- Job: anchors two return springs at the inner end of a swinging basket in a centrifuge.
- It stands upright on the crest of an 8 mm stainless rod. Heights count from that crest.
- Two extension springs hook on 49 mm up, one from each neighbouring basket. Their hooks are 1.1 mm wire.
- Each spring pulls 1.8 N at rest and 13 N at full swing, and its direction changes by many degrees in every run.
- A rotor arm passes 66 mm up.
- Honey frames are lifted past on both sides, 8 mm from the post's middle plane.
- Honey and rinsing water.
- Yearly number: 1,800.

The forces are small: both springs pulling the same way, 26 N at 49 mm, give under 8 MPa at the foot of a 12 mm bar. What matters is that the hooks stay on while they swing round the post.

So I turn a neck 8 mm in diameter and 4 mm wide, centred 49.25 mm up. Two hooks of 1.1 mm wire lie in it side by side with room to turn, and 2 mm shoulders hold them above and below.

The 12 mm diameter leaves 2 mm to the frames on each side. The post is 57 mm long, which leaves solid bar above the neck and nearly 9 mm below the rotor arm. A 1 mm chamfer on top keeps the edge from catching hands or frames.

It is bright stainless 304 bar, which welds to the rod, and neck and chamfer are cut on the lathe.

The part in FreeCAD (millimetres):

```python
"""Spring post."""

import FreeCAD as App
import Part
from FreeCAD import Vector

POCKET_H = 452
HEADROOM = 490
BASKET_Z = 449
WIRE_D = 3
FRAME_D = 8
POST_Z = POCKET_H + FRAME_D / 2
POST_D = 12
NECK_D = 8
NECK_W = 4
SPRING_D = 18.5
SPRING_Z = BASKET_Z + 2 * WIRE_D + HEADROOM + SPRING_D / 2
NECK_Z = SPRING_Z - BASKET_Z - POST_Z
POST_L = NECK_Z + 8

post = Part.makeCylinder(POST_D / 2, POST_L)
top_edges = [e for e in post.Edges if e.BoundBox.ZMin > POST_L - 0.1]
post = post.makeChamfer(1, top_edges)

# the springs hook into this neck
neck_base = Vector(0, 0, NECK_Z - NECK_W / 2)
neck = Part.makeCylinder(POST_D, NECK_W, neck_base).cut(
    Part.makeCylinder(NECK_D / 2, NECK_W, neck_base)
)

result = post.cut(neck)
Part.show(result)
```
